Inside a robot's welded steel tub, a fuse holder on one side and a distribution block on the other must sit high up under small service lids. We need a support for each, 120 a year, the same for both sides.

It starts from the flat inner face of a 4 mm mild steel side plate. The unit's centre is 41 mm from that face. The larger unit is 44 mm wide, 110 mm long and 24 mm high, and weighs 160 g. Both have two M4 screws, 96 mm apart along the wall, which can only be reached from above. Heavy cables rise 90 mm from the wall and must stay free. A fitter may lean on it with 100 N.

The screws can be reached only from above, so the support itself has to hold the threads. A flat shelf welded to the side plate does that with no bend and no loose nut. I cut it from 4 mm S235, which gives an M4 thread more than five turns.

It stands 66 mm out from the wall. The larger unit ends at 63 mm, so it rests on metal across its full width, and the cables keep 24 mm. The length is 120 mm, 5 mm more than the unit at each end. If the fitter's 100 N lands on the free edge, the root sees 100 × 66 / (120 × 4² / 6) = 21 MPa, so it needs no gusset.

The two free corners have a 6 mm radius, as cables pass close by. The outline is symmetrical, so one blank serves left and right.

The part in FreeCAD (millimetres):

```python
"""Fuse tray. X runs from the robot's middle plane, so the side plate's inner face lies at X = 171; the unit stands on Z = 0."""

import FreeCAD as App
import Part
from FreeCAD import Vector

BODY = 175
SIDE_T = 4
INNER = BODY - SIDE_T
LID_AT = (130, 105)
TRAY_X, TRAY_LENGTH, TRAY_T = 105, 120, 4  # the fuses stand under the lids
FUSE_HOLDER_HOLES = [(0, -48), (0, 48)]
CORNER_R = 6
HOLE_D = 4

part = Part.makeBox(INNER - TRAY_X, TRAY_LENGTH, TRAY_T, Vector(TRAY_X, -TRAY_LENGTH / 2, -TRAY_T))

# Round the two upright edges away from the side plate
corners = [
    e for e in part.Edges
    if abs(e.CenterOfMass.x - TRAY_X) < 0.01 and abs(e.CenterOfMass.z + TRAY_T / 2) < 0.01
]
part = part.makeFillet(CORNER_R, corners)

for x, y in FUSE_HOLDER_HOLES:
    part = part.cut(Part.makeCylinder(HOLE_D / 2, TRAY_T + 2, Vector(LID_AT[0] + x, y, -TRAY_T - 1)))

result = part
Part.show(result)
```
